Inside a drilling spindle turning at 3,000 rpm, a ring keeps the front and rear bearing sets apart and passes on the lock nut's clamping force.

Heights from the upper face of the front set.

- Front bearings: 60 bore, 95 outside. Bear on the inner ring only.
- Rear bearings: 50 bore, 80 outside, lower face at 55. Again the inner ring only.
- The shaft is 60 in diameter up to 5, chamfers to 58 at 6, and is 50 from there.
- The surrounding sleeve stands still, with an 80 bore.
- Allow 15 kN of axial clamping.
- Out-of-parallel faces would bend the shaft; hold them within 0.003.
- One per machine: 24 a year.

Parallel faces matter most here, so this is a stiff turned ring with both ends ground. C45 tube suits it.

Length is 55. The lower end is 72 in diameter outside, to sit on the larger bearing's inner ring, and the upper end is 64 for the smaller one. Both stay off the outer rings, and 4 mm of air remains to the sleeve. A short cone joins the two diameters.

The bore follows the shaft's step: 60.3 for the first 8, then 50.1. The shaft's shoulder ends at 6, so 2 mm remain and the clamping force goes through the rings, never through the shoulder. The small clearance on the 50 keeps the ring centred at speed.

The thinnest section is at the lower end: π/4 x (72² - 60.3²) = 1,216 mm². At 15 kN it sees 12 MPa.

The part in build123d (millimetres):

```python
"""Bearing spacer."""

from build123d import *

NOSE_L = 25
FRONT_BEARING, REAR_BEARING, REAR_Z = (60, 95, 18), (50, 80, 16), 134  # 7012 and 7010
FRONT_END = NOSE_L + 3 * FRONT_BEARING[2]
SPACER_DS, SPACER_STEP = (72, 64), 8


def outline(points, radii=()):
    """A polygon; radii: (corner, radius) for those of its corners that are round."""
    with BuildSketch() as sketch:
        Polygon(*points, align=None)
        for corner, radius in radii:
            fillet(sketch.vertices().sort_by_distance((*corner, 0))[0], radius)
    return sketch.sketch


def turned(*corners_, mode=Mode.ADD, arc=360):
    """Revolves corners given as (diameter, z) about z."""
    revolve(Plane.XZ * outline([(d / 2, z) for d, z in corners_]), Axis.Z, arc, mode=mode)


SPACER_L = REAR_Z - FRONT_END
SPACER_OUTSIDE = [(SPACER_DS[0], 0), (SPACER_DS[0], 2 * SPACER_STEP), (SPACER_DS[1], 2 * SPACER_STEP + 4), (SPACER_DS[1], SPACER_L)]
SPACER_INSIDE = [(FRONT_BEARING[0] + 0.3, 0), (FRONT_BEARING[0] + 0.3, SPACER_STEP), (REAR_BEARING[0] + 0.1, SPACER_STEP), (REAR_BEARING[0] + 0.1, SPACER_L)]

with BuildPart() as spacer:
    turned(*SPACER_OUTSIDE, *SPACER_INSIDE[::-1])

result = spacer.part
```
